A firefighting nozzle throws a thin sheet of water, 2.1 mm thick at the nozzle's gap, as a 90° cone. At its mouth the sheet should be broken into fingers, so that the fog fills in, but it must not be turned aside. The part sits in the front of a sliding aluminium sleeve, in a 74 mm bore 9 mm deep, whose floor opens to 62 mm. With the sleeve drawn back, the sheet's outer skin measures 66 mm across at the sleeve's front edge. The water's whole force is at most 226 N. The part must stay put without screws, which would stand in the water; 20 a year are wanted.

To comb the sheet without deflecting it, the teeth may only dip into its outer skin. The ring is 8 mm thick on the bore's floor, so it ends 1 mm behind the sleeve's edge, where the skin is 64 mm across. With a 62 mm inside diameter the teeth reach 0.7 mm into the sheet, measured square to it, and the ring continues the sleeve's bore without a step. How well the sheet breaks up is to be tested.

Twenty-four gaps, 4 mm wide and 4.5 mm deep, are milled through the front and leave teeth about 5 mm wide on a 3.5 mm base. Even the whole 226 N, shared by the teeth, bends each with only 9 N.

I turn it from 6061 tube, knurl the outside and make it 0.06 mm over the bore, so it presses in and holds without screws. It is tumbled to take the burrs off the teeth, then clear anodised.

The part in CadQuery (millimetres):

```python
"""Tooth ring."""

import cadquery as cq

LEAD_IN = 0.5
PRESS = 0.06  # the ring's diameter is this much over its bore; its outside is knurled as well, and drawn plain
TEETH, TOOTH_RING, TOOTH_GAP, TOOTH_H = 24, (62, 74, 8), 4, 4.5

result = (
    cq.Workplane("XY")
    .circle((TOOTH_RING[1] + PRESS) / 2)
    .extrude(TOOTH_RING[2])
    .faces("<Z")
    .chamfer(LEAD_IN)
    .faces(">Z")
    .workplane()
    .hole(TOOTH_RING[0])
    .faces(">Z")
    .workplane(origin=(0, 0, TOOTH_RING[2]))
    .polarArray(sum(TOOTH_RING[:2]) / 4, 0, 360, TEETH)
    .rect(12, TOOTH_GAP)
    .cutBlind(-TOOTH_H)
)
```
